A tin robot's box head sits a little above its shoulders, and a separate neck fills the gap.

1. Above it is the head's flat underside, 25 mm wide and 20 deep.
2. Below it is the shoulder cap, whose flat top measures 22.5 × 16.5. Both are centred on the neck.
3. Two tabs hang from the head, 6 to the left and right of the middle. Each is 3.2 wide fore and aft and 0.23 thick. They pass through the neck and the cap and are folded below, which clamps all three.
4. The gap should be 2 to 4 mm high.
5. The neck must look round from all sides and must not turn or slip out.
6. It is handled indoors. We need 20,000 a year.

The two tabs already clamp the neck, so it needs no fastening of its own. It is a shallow cup drawn from 0.23 mm tinned and coated steel, 18 mm across and 2.75 high, which is an easy single draw.

It sits with its closed end down. The edge there is rounded to 1 mm, so the flat that bears on the cap is 16 mm across and stays within the cap's 16.5. The open rim is hidden against the head's underside.

Two slots of 0.46 × 3.5 mm in the closed end let the tabs through with 0.15 mm of play at each end. They also keep the neck centred and stop it from turning.

CAD program (build123d, mm):

```python
"""Neck, drawn upside down: the open rim, which meets the head, is at z = 0, and the closed end, which bears on the cap, is on top."""

from build123d import *

TIN = 0.23  # tinplate of the shells
TAB_R = TIN / 2
TAB_W = 3.2
TAB_PLAY = 0.15
SLOT_L = TAB_W + 2 * TAB_PLAY
SLOT_W = TIN + 2 * TAB_R
NECK_D = 18
NECK_H = 2.75
NECK_R = 1
NECK_TAB_X = 6


def hollowed(form):
    """The tin skin of a drawn form, open at its rim."""
    with BuildPart() as skin:
        add(form)
        offset(amount=-TIN, openings=skin.faces().sort_by(Axis.Z)[0])
    return skin.part


def level(edges, z):
    """The edges that lie flat at height z."""
    return [e for e in edges if abs(e.bounding_box().min.Z - z) < 1e-3 and abs(e.bounding_box().max.Z - z) < 1e-3]


def neck_slots():
    with BuildSketch() as slots:
        with GridLocations(2 * NECK_TAB_X, 0, 2, 1):
            Rectangle(SLOT_W, SLOT_L)
    return slots.sketch


def cup_form(diameter, top, radius, rim=0.0):
    with BuildPart() as form:
        with BuildSketch(Plane.XY.offset(rim)):
            Circle(diameter / 2)
        extrude(amount=top - rim)
        fillet(level(form.edges(), top), radius)
    return form.part


with BuildPart() as neck:
    add(hollowed(cup_form(NECK_D, NECK_H, NECK_R)))
    extrude(neck_slots(), amount=NECK_H, mode=Mode.SUBTRACT)

result = neck.part
```
